Design the rotating centre of a combat robot's ring weapon. It joins a steel ring to its bearings at 5,200 rpm.

Datum: the upper face of the lower thrust bearing, z = 0.

- The upper thrust bearing's face is at z = 25.0. Both bearings are 26 mm outside and 12 mm inside. End play: 0.1 to 0.3 mm.
- Two drawn-cup needle bearings, 16 mm outside and 10 mm wide, are centred at z = 5.2 and 19.6, with a loose 15.9 mm tube between them. The cups need a 16 R7 seat.
- The ring is 6 mm thick with a 24 mm bore, its underside at z = 7.5. It has six 4.5 mm holes on a 35 mm circle, the first at 30°, for M4 screws. Their nuts, 5 mm high, go below, and the screws end at z = −2.
- The robot's lower plate is at z = −4.
- Worst hit: 4,000 N sideways at z = 10.5.
- Keep it light; three are needed a year.

Ring and bearings must share one axis, so I turn the hub from 7075 bar and cut the bearing seat, the ring's pilot and the flange face in one chucking.

The body is 24.8 mm long, which leaves 0.2 mm of end play. One straight bore of 15.966 to 15.984 mm holds both needle cups. The pilot is 23.97 mm for the ring's 24 mm bore, so the wall is 4 mm. A hit presses on the pilot with 4,000 / (24 × 6) = 28 MPa, and the lower bearing takes 4,000 × 9.1 / 14.4 = 2.5 kN.

The ring rests on a flange 43 mm across and 3 mm thick, from z = 4.5 to 7.5. The nuts below it reach z = −0.5 and the screws' ends z = −2, which is 2 mm clear of the plate. Six 6 mm holes between the screw holes save weight. A small chamfer at the top of the bore leads both cups in.

The part in CadQuery (millimetres):

```python
"""Hub, built with its lower end at z = 0. RING_Z, HUB_Z and FLANGE_Z count from the underside of the robot's lower plate, 8 mm below that."""

import cadquery as cq


CLEAR = {2: 2.2, 2.5: 2.9, 3: 3.4, 4: 4.5}  # clearance holes
LEAD_IN = 0.3
PLATE, GAP = 4, 33
RING_Z = 15.5
SPOKES = 3
HUB_SCREWS, HUB_SCREW_R, HUB_SCREW_START = 6, 17.5, 30
LIGHT_HOLE, LIGHT_R = 6, 17  # lighten the flange between the screws
THRUST_WASHER = 1
THRUST_CAGE = 2
END_PLAY = 0.2
THRUST_H = 2 * THRUST_WASHER + THRUST_CAGE
HUB_Z, HUB_H = PLATE + THRUST_H, GAP - 2 * THRUST_H - END_PLAY
HUB_D = 23.97
HUB_SEAT = 15.97
FLANGE_T, FLANGE_R = 3, 21.5
FLANGE_Z = RING_Z - FLANGE_T


def turned(*corners):
    """Half a section for a revolve about Z, from (radius, z) corners."""
    return cq.Workplane("XZ").polyline(corners).close()


R, seat, under = HUB_D / 2, HUB_SEAT / 2, FLANGE_Z - HUB_Z
section = turned((seat, 0), (R - LEAD_IN, 0), (R, LEAD_IN), (R, under), (FLANGE_R, under), (FLANGE_R, under + FLANGE_T), (R, under + FLANGE_T),
                 (R, HUB_H - 0.5), (R - 0.5, HUB_H), (seat + LEAD_IN, HUB_H), (seat, HUB_H - LEAD_IN))
hub = (
    section.revolve(360, (0, 0, 0), (0, 1, 0))
    .faces(">Z").workplane(origin=(0, 0, 0))
    .polarArray(HUB_SCREW_R, HUB_SCREW_START, 360, HUB_SCREWS)
    .hole(CLEAR[4])
    .faces(">Z").workplane(origin=(0, 0, 0))
    .polarArray(LIGHT_R, 180 / SPOKES, 360, HUB_SCREWS)
    .hole(LIGHT_HOLE)
)

result = hub
```
